When a flying wing is thrown by hand, its 790 g battery pushes aft at 5 g, 39 N, and this stop behind the pack takes that load; 120 are needed a year. The datum is the line between two 2.9 mm tapping screws in the battery tray, 80 mm apart across the aircraft, with heights from the tray's top: the pack is 68 mm wide, lies on a 3 mm pad that ends clear of the stop, is held by straps 1.5 mm thick down its sides, and must be able to end 5, 13, 21 or 29 mm behind that line to trim the balance. Nothing may reach further than 32.8 mm behind the line, where the payload bay begins, and the tray is 90 mm wide.

The piece is an angle with holes for four settings. Sintered PA12 gives wall, feet and braces in one.

The wall is 90 mm wide, 18 mm high and 3 mm thick. At the rearmost setting its back stands 32 mm behind the screws, just clear of the bay. Between the feet it spans 72 mm: 39 × 72 / 8 = 351 N·mm over 27 mm³ is 13 MPa, low for PA12.

The feet reach forward beside the pack, because there is no room behind it. The 72 mm gap between them passes the pack and both strap sides with 1 mm to spare. Each foot has four 3.6 mm holes, 8 mm apart, and a 1.2 mm brace along its outer edge holds the wall upright.

A sill 8 mm long and 2 mm high joins the feet along the wall. It stiffens the wall's foot and stays below the pack, which lies 3 mm up.

The model, in FreeCAD:

```python
"""Rear stop. Takes the pack in the throw; its two feet lie beside the pack and its straps.

y runs aft from the aircraft's nose tip, z up from the tray's top. The line between the screws is at y = 269; the piece is drawn where the pack ends 13 behind it.
"""

import FreeCAD as App
import Part
from FreeCAD import Vector

FACE = 1.2
BATTERY, BATTERY_Y = (68, 148, 39), 208  # puts the balance point at y = 331, 26 ahead of the neutral point
STOP_LENGTH, STOP_THICK, STOP_REACH, STOP_STEPS = 36, 3, 16, (-8, 0, 8, 16)  # both stops: from the wall's back to the screws, and how far aft they can be set
FRONT_STOP, REAR_STOP = (40, 36, BATTERY_Y - BATTERY[1] / 2), (90, 18, BATTERY_Y + BATTERY[1] / 2 + STOP_THICK)  # width, height, y of the wall's back
STOP_SILL = (8, 2)  # stiffens the rear stop's wall, and lies under the pack: length, height
TRAY_HOLE = 3.6
TRAY_SCREWS = ((14, FRONT_STOP[2] - STOP_REACH), (40, REAR_STOP[2] - STOP_REACH))
STRAP = 1.5


def pairs(points):
    return [(side * x, *rest) for side in (1, -1) for x, *rest in points]


FAR = 100  # beyond the piece


def block(xs, ys, zs=(-FAR, FAR)):
    return Part.makeBox(*(b - a for a, b in (xs, ys, zs)), Vector(xs[0], ys[0], zs[0]))


def about(middle, size):
    return (middle - size / 2, middle + size / 2)


def stop_angle(width, height, back, screw, flat=0):
    """A wall on a foot that reaches forward, braced at both sides, with a pair of holes for each setting."""
    wall, toe = back - STOP_THICK, back - STOP_LENGTH
    foot = block(about(0, width), (toe, back), (0, STOP_THICK))
    solids = [block(about(0, width), (wall, back), (0, height))]
    for x in (-width / 2, width / 2 - FACE):
        brace = Part.makePolygon([
            Vector(x, toe + flat, STOP_THICK),
            Vector(x, wall, STOP_THICK),
            Vector(x, wall, height),
            Vector(x, toe + flat, STOP_THICK),
        ])
        solids.append(Part.Face(brace).extrude(Vector(FACE, 0, 0)))
    angle = foot.multiFuse(solids).removeSplitter()
    for x, y in pairs([(screw[0], screw[1] - step) for step in STOP_STEPS]):
        angle = angle.cut(Part.makeCylinder(TRAY_HOLE / 2, STOP_THICK, Vector(x, y, 0)))
    return angle


between, wall = about(0, BATTERY[0] + 2 * STRAP + 1), REAR_STOP[2] - STOP_THICK
part = stop_angle(*REAR_STOP, TRAY_SCREWS[1])
part = part.cut(block(between, (0, wall)))
part = part.fuse(block(between, (wall - STOP_SILL[0], wall), (0, STOP_SILL[1])))

result = part.removeSplitter()
Part.show(result)
```
